Water in a pool robot must pass through the filter basket, not round its rim. A soft seal under the rim sees to that.

- Basket: 204 x 136 mm outside, corners of 22 mm radius. All distances below are outward from this outline.
- The shell's ledge on which the seal lies runs from 1 to 9.1 mm.
- The basket's rim covers it out to 8.4 mm and comes to rest 2.1 mm above the ledge.
- The lid that presses the basket down can spare 20 N for this joint.
- The seal stays on the shell when the basket is lifted out, after every swim.
- The pressure across it is slight. Chlorinated water. 20,000 a year.

With only 20 N for a joint some 670 mm long, rubber is too stiff. Soft foam needs about 4 kPa at this squeeze: on 670 x 6.6 mm that is 18 N.

The ring runs from 1.4 to 8 outside the basket. So it lies wholly on the ledge, clear of the opening's edge where the basket slides past, and wholly under the rim. At 3 thick, it is squeezed by 30% to the 2.1 that the rim leaves, which takes up some warp in both mouldings.

It is a flat shape, so it is die-cut from sheet in one piece, without joints, and glued to the ledge. How long the foam keeps its spring in chlorinated water is to be tested; it is easily replaced.

CAD program (FreeCAD, mm):

```python
"""Basket gasket, drawn free. z = 0 on the shell's ledge; the basket's middle is at x = 0, y = -236."""

import FreeCAD as App
import Part
from FreeCAD import Vector

WELL_RIM = 9
BASKET_HALF = 102
BASKET_FRONT = -168
BASKET_REAR = -304
BASKET_R = 22
BASKET_GASKET = (1.4, WELL_RIM - 1, 3)  # from and to, outside the basket's wall; thickness


def pad(x0, x1, y0, y1, z0, z1, r):
    """A block with that outline from z0 to z1, and upright corners of radius r."""
    block = Part.makeBox(x1 - x0, y1 - y0, z1 - z0, Vector(x0, y0, z0))
    upright = [e for e in block.Edges if e.BoundBox.ZLength > (z1 - z0) / 2]
    return block.makeFillet(r, upright)


def basket_outline(more, z0, z1):
    return pad(-BASKET_HALF - more, BASKET_HALF + more, BASKET_REAR - more, BASKET_FRONT + more, z0, z1, BASKET_R + more)


inner, outer, thick = BASKET_GASKET
gasket = basket_outline(outer, 0, thick).cut(basket_outline(inner, 0, thick))

result = gasket
Part.show(result)
```
